A gas burner's igniter needs a body that joins fuel, a little dry air, a spark plug and a burner nozzle on one axis.

- Datum: the point where that axis meets the mounting face, with z outwards and y up.
- The face seals on a gasket over a hot boss, 45 mm across, with M5 threads at x = ±17.
- Nozzle: M16 × 1, 9 mm long, enters at z = 0. Plug: M14 × 1.25, reach 12 mm, enters from the far end.
- The plug's 3 mm electrode runs down the axis at 7 kV. Keep metal at least 4 mm from its bare length.
- Fuel fitting at z = 43 and air fitting at z = 16, both from above, with R1/8 taper threads 7 mm long.
- The fuel inlet must meter about 8 slm of natural gas at a drop of 0.9 kPa.
- The boss may reach 430 °C.
- It must come off with tools applied from the far end.
- 200 a year.

All the passages are straight holes in a solid, so I mill the body from 316L flat bar, 45 × 40 mm and 60 mm long. That length keeps the plug and the fuel port away from the hot boss.

A 12.8 mm hole runs right through. It is the tapping size for the plug, and leaves (12.8 - 3) / 2 = 4.9 mm round the electrode. The plug's thread is 15 mm deep and the nozzle's 12 mm, so both screw home.

The axis lies 15 mm above the underside and 25 mm below the top. The extra height takes the G1/8 ports, threaded for 9.5 mm, and leaves metal below them for a 2.1 mm jet. At 0.9 kPa gas leaves that jet at 49 m/s: 3.46 mm² × 49 m/s × 0.8 gives about 8 slm. The air port has the same small hole.

Two 5.5 mm holes run the full length, so the M5 heads sit at the cool, reachable end.

CAD program (FreeCAD, mm):

```python
"""Igniter block. Fuel enters at the cool end; dry air joins it, and keeps the nozzle swept while the fuel is off."""

import FreeCAD as App
import Part
from FreeCAD import Vector

G1_8 = (9.73, 0.907)
PLUG_THREAD, NOZZLE_THREAD = (14, 1.25), (16, 1)
CLEAR = {4: 4.5, 5: 5.5, 6: 6.6, 8: 9}
TAP_DRILL = {G1_8: 8.8, PLUG_THREAD: 12.8, NOZZLE_THREAD: 15}
PORT = {G1_8: (9.5, 12.5)}  # tapped depth, which leaves the tap's lead over two pitches beyond the stub; drilled depth
DRILL_POINT = 0.3
LEAD_IN = 0.3
IGNITER_SCREW = 17
BLOCK_WIDE = 45
BLOCK_BELOW = 15
BLOCK_ABOVE = 25
BLOCK_LONG = 60
FUEL_PORT, AIR_PORT, JET = 43, 16, 2.1
NOZZLE_SOCKET = 12
PLUG_SOCKET = 15
Y, Z = Vector(0, 1, 0), Vector(0, 0, 1)


def bore(d, deep, mouth, into):
    """A cylinder from the mouth of a hole into the block."""
    return Part.makeCylinder(d / 2, deep, mouth, into)


def drilled(d, deep, mouth, into):
    """A blind hole that ends in the drill's point."""
    point = Part.makeCone(d / 2, 0, DRILL_POINT * d, mouth + into * deep, into)
    return [bore(d, deep, mouth, into), point]


def lead_in(d, mouth, into):
    """The chamfer at the mouth of a hole."""
    return Part.makeCone(d / 2 + LEAD_IN, d / 2, LEAD_IN, mouth, into)


def port(size, mouth, into):
    """A pipe port with full thread for the whole of the fitting's stub."""
    deep, hole = PORT[size]
    return tapped(size, deep, mouth, into, hole)


def tapped(size, deep, mouth, into, hole=None):
    """A blind tapped hole, drilled three pitches deeper unless hole gives the depth."""
    return [
        bore(size[0], deep, mouth, into),
        *drilled(TAP_DRILL[size], hole or deep + 3 * size[1], mouth, into),
        lead_in(size[0], mouth, into),
    ]


body = Part.makeBox(BLOCK_WIDE, BLOCK_BELOW + BLOCK_ABOVE, BLOCK_LONG, Vector(-BLOCK_WIDE / 2, -BLOCK_BELOW, 0))

holes = tapped(PLUG_THREAD, PLUG_SOCKET, Vector(0, 0, BLOCK_LONG), Z * -1, BLOCK_LONG)
holes += tapped(NOZZLE_THREAD, NOZZLE_SOCKET, Vector(0, 0, 0), Z)
for side in (-1, 1):
    holes.append(bore(CLEAR[5], BLOCK_LONG, Vector(side * IGNITER_SCREW, 0, 0), Z))
for z in (FUEL_PORT, AIR_PORT):
    mouth = Vector(0, BLOCK_ABOVE, z)
    holes += port(G1_8, mouth, Y * -1)
    holes.append(bore(JET, BLOCK_ABOVE, mouth, Y * -1))

for hole in holes:
    body = body.cut(hole)

result = body
Part.show(result)
```
